This part closes the back of a stepper motor and carries its rear bearing. Heights count from the stator's rear face.

- Stator 56.4 mm square, its corners recessed to 19 mm from the centre lines; bore 35 H6, rotor 2.65 mm inside it; bearing seat true to the bore within 0.02 mm.
- Bearing 22 × 7 mm from 1 to 8 mm, free to slide; behind it a wave washer, 1.2 mm high as fitted (30 N), and a 0.5 mm shim.
- Shaft, 8 mm, ends at 10 mm.
- Insulating cup: octagon 26.1 mm to the flat at 5 mm height, narrowing by 3 degrees a side to 9.5 mm; hole 37.2 mm. It must not be touched.
- Rubber lead guide in the middle of a side that runs along the screws' 50 mm spacing: neck 11.5 mm wide at the stator, narrowing by 3 degrees a side, 10 mm high, to be squeezed by 0.3 mm.
- Four M3 screws on 32 × 50 mm reach 8.7 mm in.
- Radial load 47 N. Depth available 12 mm.
- 200,000 a year.

Everything that must be true here faces the stator, so one chucking can turn it all: the 34.99 mm spigot, which enters the bore by 1.7 mm, and the 22.01 mm pocket. Apart from the seating face and the drilled and tapped holes, the rest stays as cast. A380 die casting suits the volume and the thin walls, 1.7 mm at the flats.

The pocket is 9.7 mm deep: 1 mm of gap, the 7 mm bearing, 1.2 mm of washer and 0.5 mm of shim. That leaves a 2.3 mm web behind, with a 10 mm opening round the shaft's end.

The room is an octagon, 26.5 mm to the flat and 10 mm deep, with 3 degrees of draft. It follows the cup's slope and stays 0.5 mm above its top, so the bell seats on the stator alone. The lead notch is 11.2 mm wide at the stator and open there, so the guide drops in and is wedged by its width. The M3 threads run right through the 12 mm depth; the screws use about 8 mm of them.

The part in build123d (millimetres):

```python
"""Rear bell."""

import math
from build123d import *

SIDE = 56.4  # NEMA 23 square
REAR = 12  # rear bell
RECESS = 19  # from the centre lines to the corner recesses
RECESS_R = 5
EDGE_R = 2
OPENING_D = 10  # round the shaft
TIE_X, TIE_Y = 32, 50
TIE_D = 3
BORE = 35
POLES = 8
POLE_ANGLE = 360 / POLES
BEARING_D = 22
BEARING_W = 7
WAVE_H = 1.2
SHIM_T = 0.5
BEARING_GAP = 1  # from the stack's end to the bearing
DRAFT_OUT, DRAFT_IN = 1.5, 3  # of the casting dies
CAST_R, BACK_EDGE_R = 0.8, 0.5
REAR_ROOM, REAR_ROOM_H = 26.5, 10
ROOM_R = 3
BOSS_D = 35.8
SPIGOT_D, SPIGOT_H, SPIGOT_RELIEF = BORE - 0.01, 1.7, 0.3  # h6, centres the bell in the stator's bore, H6, and has entered it before the wave washer bears
POCKET_D = BEARING_D + 0.01  # H7
FRONT_POCKET = BEARING_GAP + BEARING_W
REAR_POCKET = FRONT_POCKET + WAVE_H + SHIM_T
LEAD_IN = 0.3  # of the pocket, the spigot and the screw holes
NOTCH_W = 11.2  # for the lead guide, at the stator


def polar(radius, angle):
    return radius * math.cos(math.radians(angle)), radius * math.sin(math.radians(angle))


def turned(point, angle):
    """A point (x, y, ...) turned about the axis."""
    c, s = polar(1, angle)
    return (point[0] * c - point[1] * s, point[0] * s + point[1] * c, *point[2:])


def outline_corners(grow=0):
    side, recess = SIDE / 2 + grow, RECESS + grow
    corner = [(side, recess, EDGE_R + grow), (recess, recess, RECESS_R - grow), (recess, side, EDGE_R + grow)]
    return [turned(p, a) for a in range(0, 360, 90) for p in corner]


def rounded_polygon(corners, plane=Plane.XY):
    with BuildSketch(plane) as shape:
        Polygon(*[c[:2] for c in corners], align=None)
        for x, y, radius in corners:
            if radius:
                fillet(shape.vertices().sort_by_distance((x, y, 0))[0], radius)
    return shape.sketch


def octagon(flat, radius, plane=Plane.XY):
    with BuildSketch(plane) as shape:
        RegularPolygon(flat, POLES, major_radius=False, rotation=POLE_ANGLE / 2)
        if radius:
            fillet(shape.vertices(), radius)
    return shape.sketch


def facing_down(height):
    return Plane((0, 0, height), x_dir=(1, 0, 0), z_dir=(0, 0, -1))


TIES = [(i * TIE_X / 2, k * TIE_Y / 2) for i in (-1, 1) for k in (-1, 1)]


def half_section(points):
    """A section (radius, z) to revolve about the axis."""
    with BuildSketch(Plane.XZ) as section:
        Polygon(*points, align=None)
    return section.sketch


def boss_radius(z):
    return BOSS_D / 2 + flare(z, DRAFT_IN)


def boss_section(floor):
    """A bell's bearing boss, with the spigot that enters the stator's bore."""
    spigot = SPIGOT_D / 2
    return half_section([(0, -SPIGOT_H), (spigot - LEAD_IN, -SPIGOT_H), (spigot, LEAD_IN - SPIGOT_H), (spigot, SPIGOT_RELIEF),
                         (boss_radius(SPIGOT_RELIEF), SPIGOT_RELIEF), (boss_radius(floor), floor), (0, floor)])


def pocket_section(floor):
    pocket = POCKET_D / 2
    return half_section([(0, -SPIGOT_H), (pocket + LEAD_IN, -SPIGOT_H), (pocket, LEAD_IN - SPIGOT_H), (pocket, floor), (0, floor)])


def room_floor_edges(part, floor):
    return part.faces().filter_by(Plane.XY).filter_by_position(Axis.Z, floor - 0.01, floor + 0.01).edges()


def flare(height, draft):
    return height * math.tan(math.radians(draft))


def notch_sketch(stock=0):
    with BuildSketch(Plane.XY.offset(-stock)) as notch:
        with Locations((-SIDE / 2, 0)):
            Rectangle(8, NOTCH_W + 2 * flare(stock, DRAFT_IN))
    return notch.sketch


with BuildPart() as bell:
    extrude(rounded_polygon(outline_corners()), amount=REAR, taper=DRAFT_OUT)
    fillet(bell.edges().group_by(Axis.Z)[-1], BACK_EDGE_R)
    extrude(octagon(REAR_ROOM, ROOM_R), amount=REAR_ROOM_H, taper=DRAFT_IN, mode=Mode.SUBTRACT)
    revolve(boss_section(REAR_ROOM_H), Axis.Z)
    fillet(room_floor_edges(bell, REAR_ROOM_H), CAST_R)
    extrude(notch_sketch(), amount=REAR_ROOM_H, taper=DRAFT_IN, mode=Mode.SUBTRACT)
    revolve(pocket_section(REAR_POCKET), Axis.Z, mode=Mode.SUBTRACT)
    with Locations((0, 0, REAR)):
        Hole(OPENING_D / 2)
    with Locations(facing_down(0)), Locations(TIES):  # M3
        CounterSinkHole(TIE_D / 2, TIE_D / 2 + LEAD_IN, counter_sink_angle=90)

result = bell.part
```
